- Pivot for a rocker that carries two wire rolls inside a channel-shaped aluminium arm. The operator takes it out by hand, without tools, to change the rolls.
- Datum: the arm's front face, positive to the rear. Cheeks lie from 0 to 3 mm and from 37 to 40 mm, both with 8 mm bores. The rocker fills the space between them, also with an 8 mm bore, and tilts about 2 degrees each way.
- The front cheek has a hexagon recess, 13.2 mm across flats and 0.8 mm deep, with its corners rounded to 1.3 mm radius.
- Behind the rear cheek lie a 1.6 mm washer and an R-clip of 1.6 mm wire for an 8 mm bolt.
- Free room: 15 mm in front for what stays in place, and open beyond that while the bolt is drawn out; 18 mm behind.
- Load: 900 N across the bolt, of which the front cheek takes about 670 N.
- Indoors, with welding dust. One per head, 200 a year.

With no tools allowed, the bolt has no thread. A head holds it at the front and the R-clip at the back.

The shank is 7.96 mm in 8 mm bores, loose enough to draw out by hand. Shear at the front cheek is 670 N over 50 mm², about 13 MPa. Wear matters more than strength, so it is turned from 42CrMo4 and zinc-plated.

The head is a 13 mm hexagon, 6.1 mm high, with its lowest 0.8 mm in the arm's recess. That keeps the bolt from turning right round, but not quite still: 0.1 mm of play at each flat lets it turn about 1.4 degrees each way, most of the rocker's tilt. The thin aluminium cheeks can therefore wear, though each such turn rubs over only 0.1 mm. Look at their bores when the rolls are changed. The other 5.3 mm stands out to be gripped.

A 1.8 mm cross hole lies 42.6 mm from the arm's front face. That leaves 0.2 mm between clip wire and washer, so the clip slips in without force. The shank runs on to 47 mm, with a chamfer to find the bores.

The model, in CadQuery:

```python
"""Rocker bolt. Z = 0 is the arm's front face, and Z points to the front, against the brief's datum.

ARM_FRONT, ROCKER_BOLT_END and CLIP_Y are depths counted from the wire's line, which lies 11 mm behind that face.
"""

import math

import cadquery as cq

SLIP = 0.04
ARM_FRONT = -11
ROCKER_BORE = 8
ROCKER_BOLT_END = 36
HEAD_SINK = 0.8
CLIP_Y = 31.6
CLIP_HOLE = 1.8


def over_corners(af):
    """Diameter that a hexagon is turned to; it leaves the corners slightly blunt."""
    return round(1.13 * af, 1)


HEX = {8: (13, 5.3), 10: (16, 6.4)}  # across flats, height

shank, end = ROCKER_BORE - SLIP, ARM_FRONT - ROCKER_BOLT_END
af, head = HEX[8]
corner = over_corners(af) / 2

turned_head = (
    cq.Workplane("XZ")
    .polyline([(0, head), ((af - 1) / 2, head), (corner, head - 0.8), (corner, -HEAD_SINK), (0, -HEAD_SINK)])
    .close()
    .revolve(360, (0, 0), (0, 1))
)
hex_head = (
    cq.Workplane("XY", origin=(0, 0, -HEAD_SINK))
    .polygon(6, af / math.cos(math.radians(30)))
    .extrude(head + HEAD_SINK)
    .intersect(turned_head)
)
stem = (
    cq.Workplane("XY", origin=(0, 0, end))
    .circle(shank / 2)
    .extrude(-HEAD_SINK - end)
    .faces("<Z")
    .chamfer(0.8)
)
clip_hole = (
    cq.Workplane("XZ", origin=(0, 0, ARM_FRONT - CLIP_Y))
    .circle(CLIP_HOLE / 2)
    .extrude(shank, both=True)
)

result = hex_head.union(stem).cut(clip_hole)
```
